A formed ABS hood covers the batteries at the front of a walking trainer, and its open rear needs closing. The hood's rear edge lies in a plane that leans forward by 8 degrees. Measured in that plane from the shelf on which the hood stands, the edge is 671 mm wide at the foot, 618 mm wide at the shoulders and 199 mm high at its arched crown. The closure also holds the hood down: two M5 knob screws enter fixed threaded bosses 263 mm to either side of the middle and 11 mm below the shelf, between two rails that are 610 mm apart. Staff take the hood off to reach the batteries and wipe it with disinfectant. We need 80 a year.

The closure is flat, so it needs no forming tool: it is routed from 3 mm white ABS sheet. A laser would melt and scorch the edge, and the fumes of ABS contain hydrogen cyanide. ABS also lets it be joined to the hood with solvent cement, and the two then come off as one piece.

The upper outline follows the hood's edge, with the corners rounded by 18 mm at the shoulders. Its foot stops 0.5 mm above the shelf at the outer face, but only 0.08 mm above it at the inner face, because the sheet leans and its edge is cut square. Below that a skirt 606 mm wide drops 26 mm between the rails, with 2 mm free on each side, and reaches the two bosses.

The screw openings are 5.5 mm slots that run out through the skirt's lower edge. The knobs therefore only need loosening. The hood lifts off upward, and nothing gets lost.

The model, in CadQuery:

```python
"""Hood wall. Flat, in the plane of the rear wall."""

import math
import cadquery as cq

SIDES = (1, -1)  # left, right
CLEAR = {2: 2.4, 3: 3.4, 4: 4.5, 5: 5.5, 6: 6.6, 8: 9, 10: 11, 12: 13.5}  # ISO 273 medium
SEAM = 0.5
RAIL_Y = 360
RAIL_W = 110
STRUT_L = 2 * RAIL_Y - RAIL_W
HOOD_LEAN, HOOD_WALL, HOOD_SKIRT = 8, 3, 26
HOOD_FOOT, HOOD_SHOULDER, HOOD_CROWN, HOOD_CORNER, HOOD_DRAFT = 336, (311, 186), 199, 14, 3
HOOD_KNOB_Y = 263
HOOD_KNOB_DOWN = 11

# The crown falls with the draft from 10 behind the hood's origin; high is where the leaning wall's inside meets it.
lean, fall = math.radians(HOOD_LEAN), math.tan(math.radians(HOOD_DRAFT))
high = (HOOD_CROWN + HOOD_WALL * math.sin(lean) - (HOOD_WALL * math.cos(lean) + 10) * fall) / (
    math.cos(lean) + math.sin(lean) * fall
)
y, z = HOOD_SHOULDER[0] - 2, high - (HOOD_CROWN - HOOD_SHOULDER[1])
skirt = STRUT_L / 2 - 2
foot = HOOD_FOOT - 0.7

wall = (
    cq.Workplane("XY")
    .moveTo(skirt, -HOOD_SKIRT)
    .lineTo(skirt, SEAM)
    .lineTo(foot, SEAM)
    .lineTo(y, z)
    .threePointArc((0, high), (-y, z))
    .lineTo(-foot, SEAM)
    .lineTo(-skirt, SEAM)
    .lineTo(-skirt, -HOOD_SKIRT)
    .close()
    .extrude(HOOD_WALL)
)

# corners, alike on both sides: x, y, radius
for cx, cy, radius in [(skirt, -HOOD_SKIRT, 3), (skirt, SEAM, 2), (y, z, HOOD_CORNER + 4)]:
    wall = (
        wall.edges("|Z")
        .filter(lambda e: math.hypot(abs(e.Center().x) - cx, e.Center().y - cy) < 0.01)
        .fillet(radius)
    )

slots = (
    cq.Workplane("XY")
    .pushPoints([(s * HOOD_KNOB_Y, -HOOD_KNOB_DOWN - HOOD_SKIRT / 2) for s in SIDES])
    .slot2D(HOOD_SKIRT + CLEAR[5], CLEAR[5], 90)
    .extrude(HOOD_WALL)
)

result = wall.cut(slots)
```
